- Closes the top of a charcoal canister and keeps dripping fat off the coals.
- Datum: the canister's flat top, 129 mm across outside. Its mouth is 116 mm across, and its rim reaches 8 mm down.
- Above: a wire of the grate crosses the middle, with its underside 11 mm over the datum. A fat shield 146 mm across lies over that; whatever passes it lands on this part.
- The user takes the lid off to refill. With the grate on, it must not come off, even if the grill is carried at a slant.
- Red-hot coals below. Washed after use.
- 100,000 a year.

No catch is needed if the lid cannot rise far enough to escape. Its crown ends 7.5 mm above the canister, so the wire stops it after 3.6 mm, while its skirt reaches over 8 mm down. Radial play is about 0.6 mm, which slips on easily when sooty.

Fat that gets past the shield should not run down the canister's side. The crown sheds it into a ring groove at 50 mm radius, 3 mm deep, which holds about 8 ml until it burns off or is washed out. The groove hangs inside the canister's mouth with 2 mm to spare. Ten shallow dimples mark its floor.

The sheet is 304, 0.46 mm thick, for the heat and the washing. It is drawn, restruck for groove and crown, and polished. The skirt's edge is hemmed outward, so fingers meet a fold. At 134 mm across, the lid stays 6 mm inside the shield's edge.

CAD program (OpenSCAD, mm):

```openscad
/*
Canister lid, as it sits in the grill: z = 0 is the table, and the canister's flat top lies at z = CAN_TOP, 191.92.
*/

$fn = 96;
SAG = 0.02;  // of the segments in the section's bends
HEM_STEPS = 6;
DIMPLE_FN = 32;
DIMPLE_STEPS = 5;

THIN_T = 0.46;
SEAT_Z = 96;
HEM_R = THIN_T;  // inner radius of the skirt's hem
HEM_FLAT = 4 * THIN_T;  // straight end of the skirt's hem
CAN_Z = SEAT_Z + THIN_T;  // inside of the canister's floor
CAN_R = 64;
CAN_H = 92;
CAN_CORNER = 1.5;
WALL_Z = CAN_Z + CAN_CORNER;
CAN_TOP = WALL_Z + CAN_H + CAN_CORNER + THIN_T;
LID_Z = CAN_TOP + THIN_T;
LID_R = CAN_R + 1.5;
// x, z and bend radius
LID_ROWS = [
    [0, LID_Z + 7, 0], [18, LID_Z + 7, 30], [44, LID_Z, 2], [47, LID_Z - 3, 1.5], [53, LID_Z - 3, 1.5],
    [56, LID_Z, 2], [LID_R, LID_Z, 2.6], [LID_R, LID_Z - 8, 0]
];
// in the floor of the lid's groove
DIMPLES = 10;
DIMPLE_RING = 50;
DIMPLE_R = 3;
DIMPLE_H = 0.6;

top = LID_ROWS[0][1];
rim_z = LID_ROWS[len(LID_ROWS) - 1][1];
hem_x = LID_R + HEM_R;
hem_out = HEM_R + THIN_T;
floor_z = LID_ROWS[3][1];

// Points along the bends of a pressed sheet, on the face this deep under the rows.
function bends(rows, depth) = [
    for (i = [1 : len(rows) - 2])
        let (
            x = rows[i][0],
            z = rows[i][1],
            r = rows[i][2],
            a = atan2(z - rows[i - 1][1], x - rows[i - 1][0]),
            b = atan2(rows[i + 1][1] - z, rows[i + 1][0] - x),
            mid = (a + b) / 2,
            side = sign(b - a),  // 1 where the sheet bends upwards
            reach = side * r / cos((b - a) / 2),
            cx = x - reach * sin(mid),
            cz = z + reach * cos(mid),
            radius = side * (r + side * depth),
            steps = ceil(abs(b - a) / (2 * acos(1 - SAG / abs(radius))))
        )
        for (k = [0 : steps])
            let (way = a + (b - a) * k / steps)
            [cx + radius * sin(way), cz - radius * cos(way)]
];

function reversed(points) = [for (i = [len(points) - 1 : -1 : 0]) points[i]];

// Lower half circle about the hem's centre, from the skirt outwards.
function hem_arc(r) = [
    for (k = [0 : HEM_STEPS])
        let (way = 180 + 180 * k / HEM_STEPS)
        [hem_x + r * cos(way), rim_z + r * sin(way)]
];

module lid() {
    rotate_extrude()
        polygon(concat(
            // upper face, from the axis to the rim
            [[0, top]],
            bends(LID_ROWS, 0),
            // hem, turned outwards and up
            hem_arc(HEM_R),
            [[hem_x + HEM_R, rim_z + HEM_FLAT], [hem_x + hem_out, rim_z + HEM_FLAT]],
            reversed(hem_arc(hem_out)),
            // lower face, back to the axis
            reversed(bends(LID_ROWS, THIN_T)),
            [[0, top - THIN_T]]
        ));
}

module at_dimples() {
    for (i = [0 : DIMPLES - 1])
        rotate([0, 0, i * 360 / DIMPLES])
            translate([DIMPLE_RING, 0, floor_z + DIMPLE_R - DIMPLE_H])
                children();
}

// Bottom of a sphere about the origin, up to this angle from its lowest point.
module sphere_bottom(r, angle) {
    rotate_extrude($fn = DIMPLE_FN)
        polygon(concat(
            [for (k = [0 : DIMPLE_STEPS])
                let (way = angle * k / DIMPLE_STEPS)
                [r * sin(way), -r * cos(way)]],
            [[0, -r * cos(angle)]]
        ));
}

difference() {
    union() {
        lid();
        // caps, up to the middle of the sheet
        at_dimples()
            sphere_bottom(DIMPLE_R + THIN_T, acos((DIMPLE_R - DIMPLE_H + THIN_T / 2) / (DIMPLE_R + THIN_T)));
    }
    // hollows, open above the groove's floor
    at_dimples()
        sphere_bottom(DIMPLE_R, 60);
}
```
